This is the long central body of a floating wave pump. A float slides along its outside, and the pump stands inside it in a dry space.

- Datum: the top end, on the axis.
- Both ends sit in PVC flange sockets of 219.3 mm bore. Their inner stops are 4,572 mm apart.
- An M10 screw through the top flange's hub engages the wall radially, 68 mm below the top end.
- The float's plastic pads are hollowed to a radius of 109.95 mm and need 0.4 mm play.
- Discs 200 mm across enter the bore. A spigot of 201 mm ends in the top flange, 10.5 mm above the top end.
- Bending moment from the float: 230 N m.
- Water outside stands up to 3.5 m above the lower end at rest.
- Mass: at most 45 kg.
- One a year, in sea water.

The flange sockets and the pads both point to 219.1 mm outside, which is standard 8-inch pipe. Schedule 40 has an 8.2 mm wall and a 202.7 mm bore, so the discs go in. PVC bonds to the sockets with solvent cement and doesn't corrode. It weighs about 35 kg at this length; the same section in steel would weigh 195.

The stresses are small. The bending moment gives 230,000 / 276,000 = 0.8 MPa. Water at 3.5 m is 0.035 MPa and puts about 0.5 MPa of hoop compression in the wall.

All the work is one sawn length of 4,572 mm and one M10 tapped hole through the wall, 68 mm from the top. The hole is drilled and tapped through hub and wall together, after the top flange is cemented on, so that the two threads line up. The outside stays as extruded, since the pads run on it.

The part in CadQuery (millimetres):

```python
"""Spar pipe. Its lower end is at z = 0; the brief's datum, the top end, is at z = 4572."""

import cadquery as cq

SPAR_D = 219.1
SPAR_WALL = 8.2
SPAR_L = 4572
SPAR_BORE = SPAR_D - 2 * SPAR_WALL
FLANGE_STOP = 14
LOCK_DROP = 82  # a screw through hub and pipe backs up the top flange's cement
HEAD_Z = 6084  # face of the top flange
SPAR_Z = HEAD_Z - FLANGE_STOP - SPAR_L


def tube(outside, bore, length):
    return cq.Workplane("XY").circle(outside / 2).circle(bore / 2).extrude(length)


LOCK_HOLE = (0, -SPAR_D / 2, HEAD_Z - LOCK_DROP - SPAR_Z)

lock_hole = cq.Workplane("XZ", origin=LOCK_HOLE).circle(5).extrude(-2 * SPAR_WALL)  # M10

result = tube(SPAR_D, SPAR_BORE, SPAR_L).cut(lock_hole)
```
